- One of two upright webs that hold a motor's mounting plate off the side of a round machine base. It also closes the bracket's front side below the belts.
- Datum: the base's centre line, the vertical plane from there through the motor, and the floor.
- Base: a drum of 285.75 mm outside radius, wall 9.53 mm. From 408.65 mm up it is notched for the belts, 27° to each side of the plane, which is 129.7 mm from the plane at the drum's outside.
- Mounting plate: its back is 363.3 mm from the centre line. It runs from 127 to 441 mm up, and its edge lies 133.35 mm from the plane.
- A shelf between the webs ends 123.7 mm from the plane.
- For belt changes an idler wheel swings out to 153 mm from the plane, its underside 448 mm up.
- Load, shared by both webs: a 45 kg motor with its axis at 490 mm, and a belt pull of up to 1.9 kN toward the drum, 467.5 mm up.
- Quantity: 40 a year.

A plain rectangle of 105.8 × 314 mm, laser-cut from 9.53 mm S235 plate, is enough here. It is welded along its edges and painted with the base.

It is as tall as the mounting plate, so that plate is held over its full height. It must also stop there. The idler swings out across the web's line and passes 7 mm above its top edge; a web carried further up would block the wheel and keep the belts from coming off.

The outer face is flush with the edge of the mounting plate. At the other end the edge is cut square, although the drum is round. The inner corner touches the drum up to the notch, and at the outer face a gap of 4.8 mm opens, which serves as the groove for the weld. Along the top 32 mm the notch has taken the drum away behind the inner corner, so the groove is open at its root there, and the weld has to bridge 2.9 mm.

Standing on edge, the plate is very stiff. Half the belt pull, 950 N, acts 183 mm above its middle and gives 174 N m. On 9.53 × 314²/6 = 157,000 mm³ that is about 1 MPa, so strength doesn't decide the thickness.

The model, in build123d:

```python
"""Front cheek, the web on the front side, drawn lying on its inner face. The origin is its lower corner at the drum; x runs out to the mounting plate, y runs up, and z toward the outer face.
The rear one runs up to the base's top; the idler swings out over the front one."""

import math
from build123d import *

PLATE_3_8 = 9.53
PLATE_1_2 = 12.7
BASE_R = 285.75
BASE_H = 508
BRACKET_HALF, BRACKET_X, BRACKET_Z, BRACKET_TOP = 133.35, 376, 127, 441
CHEEK_T = PLATE_3_8
MOTOR_PLATE_T = PLATE_1_2
CHEEK_Y = BRACKET_HALF - CHEEK_T
CHEEK_X0, CHEEK_X1 = math.sqrt(BASE_R**2 - CHEEK_Y**2), BRACKET_X - MOTOR_PLATE_T
CLIP_T = 0.8
CLIP_SCREW_X = 11.5
LEAD_CLIP_SCREW_X = 14.5
CHEEK_CLIP_X = 318
CHEEK_CLIP_Z = (150, 260)
BOND_X = 338
BOND_Z = 240
CHEEK_CLIPS = [Pos(CHEEK_CLIP_X, BRACKET_HALF, z) * Rot(-90, 0, 180) for z in CHEEK_CLIP_Z]
BOND = Pos(BOND_X, BRACKET_HALF, BOND_Z) * Rot(-90, 0, 0)
CLIP_SCREW, LEAD_CLIP_SCREW = (Pos(x, 0, 2 * CLIP_T + 0.2) for x in (CLIP_SCREW_X, LEAD_CLIP_SCREW_X))
rear = False

with BuildPart() as cheek:
    with BuildSketch():
        Rectangle(CHEEK_X1 - CHEEK_X0, (BASE_H if rear else BRACKET_TOP) - BRACKET_Z, align=Align.MIN)
    extrude(amount=CHEEK_T)
    if rear:  # for the two cable clips and the earth bond
        with Locations(*[(at.position.X - CHEEK_X0, at.position.Z - BRACKET_Z) for at in (*[clip * CLIP_SCREW for clip in CHEEK_CLIPS], BOND)]):
            Hole(5 / 2)

result = cheek.part
```
